A tension spring balances the nodding head of a small robot. Each of its ends needs something to hook on: one on the head's cheek, one on the neck.

At both places a round boss 7 mm across stands 1 mm out of a flat plastic wall, with a 1.6 mm pilot hole 7 mm deep for a 2 × 12 mm tapping screw. Take the boss's face as datum.

The spring is 7 mm outside, of 0.6 mm wire, and its hooks are 5.8 mm inside. It pulls with up to 4.7 N, square to the post, and swings a little as the head nods, thousands of times a month. Its coils mustn't rub on the wall or the boss. It has to be hooked on last, by hand, and stay on. 40 a year.

The hook must slip on by hand and then not wander off, so the post is a 5.5 mm pin with a groove. The 5.8 mm hook passes over the end and drops into a groove 3.8 mm in diameter and 1 mm wide, where the spring's pull keeps it.

The groove's middle is 4.2 mm above the boss. The coils have a radius of 3.5 mm, so they pass 0.7 mm clear of it. The post is 6 mm long, which leaves the 12 mm screw 6 mm of bite.

It is turned from brass bar: the wire would saw into a plastic groove in time, and brass turns quickly. A 2.2 mm bore lets the screw clamp the post end to end. The pull tips it with 4.7 × 4.2 = 20 N·mm, which 20 / 2.75 = 7.3 N of clamping on the foot holds. Sliding asks for more: at a friction of 0.2 it takes 4.7 / 0.2 = 24 N. Turning the screw 50 N·mm tighter once its head is seated gives about 50 / (0.3 × 2) = 83 N. A 0.3 mm chamfer at the free end guides the hook on.

CAD program (OpenSCAD, mm):

```openscad
// Spring post. A screw clamps it end to end; its groove keeps the spring's coils clear of the head's cheek and the neck.

$fn = 96;

M2_CLEAR = 2.2;
BUSH_LEN = 5.2;
BUSH_FLANGE_T = 0.8;
BUSH_CHAMFER = 0.3;
SPRING_POST_D = 5.5;
SPRING_POST_LEN = BUSH_LEN + BUSH_FLANGE_T;  // a hook slips over the post's end and drops into its groove
SPRING_GROOVE_D = 3.8;
SPRING_GROOVE_W = 1;
SPRING_GROOVE_AT = 4.2;
eps = 0.01;

module blank() {
    cylinder(d = SPRING_POST_D, h = SPRING_POST_LEN - BUSH_CHAMFER);
    translate([0, 0, SPRING_POST_LEN - BUSH_CHAMFER - eps])
        cylinder(d = SPRING_POST_D, h = eps);
    translate([0, 0, SPRING_POST_LEN - BUSH_CHAMFER])
        cylinder(r1 = SPRING_POST_D / 2, r2 = SPRING_POST_D / 2 - BUSH_CHAMFER, h = BUSH_CHAMFER);
}

module groove() {
    translate([0, 0, SPRING_GROOVE_AT])
        linear_extrude(SPRING_GROOVE_W, center = true)
            difference() {
                circle(d = SPRING_POST_D + 1);
                circle(d = SPRING_GROOVE_D);
            }
}

module post() {
    difference() {
        blank();
        groove();
        translate([0, 0, -eps])
            cylinder(d = M2_CLEAR, h = SPRING_POST_LEN + 2 * eps);
    }
}

post();
```
